Customers bolt their grippers to this part, the last one of a robot's wrist, and change them often.

Datum: centre of the tool face; depths run back into the wrist, angles from the tool pin, counter-clockwise as one faces the tool face.

1. Tool face to ISO 9409-1-50-4-M6: four M6 on Ø50, Ø31.5 H7 recess, Ø6 pin at radius 25, Ø63 boss.
2. Behind it is a ring with a Ø93 seat, 4.5 mm deep, whose floor lies 9 mm behind the tool face and is open inside Ø66. In that opening, 14 mm behind the tool face, lies the plug of the gripper's wires.
3. Beyond the ring, 26 mm back, a sensor has eight M4 threads on Ø80, the first at 22.5°.
4. A Ø4 dowel from the sensor stands 4 mm out of the seat's floor at radius 40 and 191.25°. It sets the angle of the tool.
5. Loads: 300 N in any direction and 106 N·m about the axis.
6. Dry hall; 1,000 a year.

Repeated tool changes wear threads and the centring recess, so I choose C45 steel, nickel plated against rust. Nearly everything is round: it is turned, then drilled.

The disc is Ø92.96, which leaves 0.04 mm of play in the ring's seat, and that seat centres it. A round hole for the dowel would centre it a second time. The dowel therefore enters a radial slot, 4.04 × 5.04 mm, which fixes only the angle.

The rim is 5 mm thick and the boss rises 4 mm more, so the M6 threads run through 9 mm of steel. They are open at the back, where too long a screw can strike the plug of the gripper's wires: the customer's manual must limit the screws to 9 mm inside the flange. The Ø6 pin hole stays blind.

Eight countersunk M4 screws pass through the rim and the ring into the sensor. Their Ø9 heads on Ø80 fit between the Ø63 boss and the rim's edge and lie flush with its surface. At 3.7 kN each they hold 8 × 3.7 × 0.12 × 40 = 142 N·m by friction.

The part in FreeCAD (millimetres):

```python
"""Tool flange. The origin lies on its axis, 130 mm behind the tool face; z points out of that face, and x toward the tool pin."""

import math
import FreeCAD as App
import Part
from FreeCAD import Vector

CLEAR = {3: 3.4, 4: 4.5, 5: 5.5, 6: 6.6, 8: 9, 10: 11, 12: 14}
DOWEL_D = 4
SLOT_RUN = 1  # between the centres of a pin slot's ends
LEAD_IN = 0.5
PILOT_PLAY = 0.04
FLANGE_L = 130
LINK_DOWEL = 11.25
LINK = (80, 8, 4, 22.5)  # screw circle, number, thread, angle of the first
CLOCK = 180  # how the sensor is turned in the link: its y points the way that the harness goes on
FLANGE_D = 93
FLANGE_BACK = 121
FLANGE_T = 5
BOSS_D, CENTRING_D, CENTRING_H, TOOL_PIN_D, TOOL_BOLTS = 63, 31.5, 6, 6, (50, 4, 6, 45)


def polar(r, angle):
    return r * math.cos(math.radians(angle)), r * math.sin(math.radians(angle))


def ring(bolts):
    circle, count, m, first = bolts
    return [polar(circle / 2, first + 360 * k / count) for k in range(count)]


def turned(outline):
    points = [Vector(r, 0, z) for r, z in outline]
    face = Part.Face(Part.makePolygon(points + points[:1]))
    return face.revolve(Vector(0, 0, 0), Vector(0, 0, 1), 360)


top = FLANGE_BACK + FLANGE_T
flange_r = (FLANGE_D - PILOT_PLAY) / 2
blank = turned([
    (CENTRING_D / 2, FLANGE_L - LEAD_IN), (CENTRING_D / 2 + LEAD_IN, FLANGE_L),
    (BOSS_D / 2 - LEAD_IN, FLANGE_L), (BOSS_D / 2, FLANGE_L - LEAD_IN),
    (BOSS_D / 2, top),
    (flange_r - 0.3, top), (flange_r, top - 0.3),
    (flange_r, FLANGE_BACK + LEAD_IN), (flange_r - LEAD_IN, FLANGE_BACK),
    (0, FLANGE_BACK),
    (0, FLANGE_L - CENTRING_H), (CENTRING_D / 2, FLANGE_L - CENTRING_H),
])

# Tapped holes for the tool
holes = [Part.makeCylinder(TOOL_BOLTS[2] / 2, FLANGE_L - FLANGE_BACK + 2, Vector(x, y, FLANGE_BACK - 1))
         for x, y in ring(TOOL_BOLTS)]

# Reamed hole for the tool pin, with the drill that goes ahead of the reamer
pin_r, pin_depth = TOOL_PIN_D / 2, 6
drill_r, drill_depth = (TOOL_PIN_D - 0.2) / 2, pin_depth + 1
pin_hole = turned([
    (0, 0), (pin_r, 0), (pin_r, -pin_depth), (drill_r, -pin_depth), (drill_r, -drill_depth),
    (0, -drill_depth - drill_r * math.tan(math.radians(20))),
])
holes.append(pin_hole.translated(Vector(TOOL_BOLTS[0] / 2, 0, FLANGE_L)))

# Countersunk screw holes
sink_r, clear_r = 9 / 2, CLEAR[LINK[2]] / 2
screw_hole = turned([
    (0, 0), (sink_r, 0), (clear_r, clear_r - sink_r), (clear_r, -FLANGE_T - 0.5), (0, -FLANGE_T - 0.5),
])
holes += [screw_hole.translated(Vector(x, y, top)) for x, y in ring(LINK)]

# Slot for the sensor's dowel, which passes the ring with play
# It lies radially, so that its pin only clocks what a spigot centres
slot_r = (DOWEL_D + PILOT_PLAY) / 2
inner = LINK[0] / 2 - SLOT_RUN / 2
outer = LINK[0] / 2 + SLOT_RUN / 2
a, b = Vector(inner, -slot_r, top), Vector(outer, -slot_r, top)
c, d = Vector(outer, slot_r, top), Vector(inner, slot_r, top)
outline = Part.Wire([
    Part.LineSegment(a, b).toShape(),
    Part.Arc(b, Vector(outer + slot_r, 0, top), c).toShape(),
    Part.LineSegment(c, d).toShape(),
    Part.Arc(d, Vector(inner - slot_r, 0, top), a).toShape(),
])
slot = Part.Face(outline).extrude(Vector(0, 0, -FLANGE_T - 0.5))
holes.append(slot.rotated(Vector(0, 0, 0), Vector(0, 0, 1), LINK_DOWEL + CLOCK))

result = blank.cut(holes)
Part.show(result)
```
